Design the closed loop that, four times over at 10 mm pitch, forms a cage round the fan belt of a diesel generator set and keeps out a 12 mm test finger. Seen from the front and measured from the crankshaft's axis, the belt runs over a 116 mm crank pulley at the origin, a 60 mm charger pulley 165 mm right and 130 mm up, which can move 15 mm outward to tighten the belt, and a 94 mm fan pulley 24 mm left and 206 mm up. Bars of 5 mm wire join the loops on their outside, a 3 mm tab ties one bar to an upright plate face 97 mm left of the origin, and the front loop also carries half of the fan's wire guard; the cage shakes with the engine in dusty air, and 1600 loops are needed a year.

The loop has to clear three pulleys, one of which moves, and still lie flat toward the plate on its left. I bend it from 4 mm mild steel wire; at 10 mm pitch this leaves 6 mm between loops, half the finger's width.

All sizes are to the wire's centre. Round the crank the radius is 70 mm, which leaves 70 − 2 − 58 = 10 mm to the pulley. Round the charger it is 48 mm: with the pulley swung fully out, 48 − 2 − 30 − 15 = 1 mm is left. At 46 mm it would rub on a stretched belt.

The left side is a straight upright 87.2 mm from the crank's axis, so the bars and the tab just fill the space to the plate. The bends at its ends have radii of 65 mm at the top and 45 mm at the bottom. The wire's ends meet in the middle of a straight.

The part in build123d (millimetres):

```python
"""Belt guard hoop."""

import math
from build123d import *

CUT = Mode.SUBTRACT
UP = (0, 0, 1)
CHARGER = (165, 130)
FAN = (-24, 206)
FOOT_HALF = 97
WIRE_D = 4
SPOKE_D = 5
WELD_SET_DOWN = 0.2
SPOKE_LIFT = (WIRE_D + SPOKE_D) / 2 - WELD_SET_DOWN
STRAP_T = 3
CAGE_Y = STRAP_T + SPOKE_D / 2 + SPOKE_LIFT - FOOT_HALF
CAGE = [((0, 0), 70), (CHARGER, 48), ((CAGE_Y + 65, FAN[1]), 65), ((CAGE_Y + 45, 0), 45)]


def circles(d, places=((0, 0),), bore=0):
    with BuildSketch() as s:
        with Locations(*places):
            Circle(d / 2)
            if bore:
                Circle(bore / 2, mode=CUT)
    return s.sketch


def strands(wheels, grow=0):
    """The straight runs (start, end) of a belt round wheels [(centre, radius)], listed anticlockwise; one of negative radius presses on its back."""
    rims = [(Vector(*c), r + grow) for c, r in wheels]
    pairs = list(zip(rims, rims[1:] + rims[:1]))
    outs = [(b - a).normalized().rotate(Axis.Z, -math.degrees(math.acos((ra - rb) / (b - a).length))) for (a, ra), (b, rb) in pairs]
    return [(a + n * ra, b + n * rb) for ((a, ra), (b, rb)), n in zip(pairs, outs)]


def wrap(wheels, grow=0):
    """The outline drawn tight round such wheels."""
    straights = strands(wheels, grow)
    with BuildSketch() as s:
        with BuildLine():
            for (start, end), (following, _) in zip(straights, straights[1:] + straights[:1]):
                Line(start, end)
                TangentArc(end, following, tangent=end - start)
        make_face()
    return s.sketch


path = wrap(CAGE).wire()
with BuildPart() as p:
    sweep(Plane(origin=path @ 0, x_dir=UP, z_dir=path % 0) * circles(WIRE_D), path)

result = p.part
```
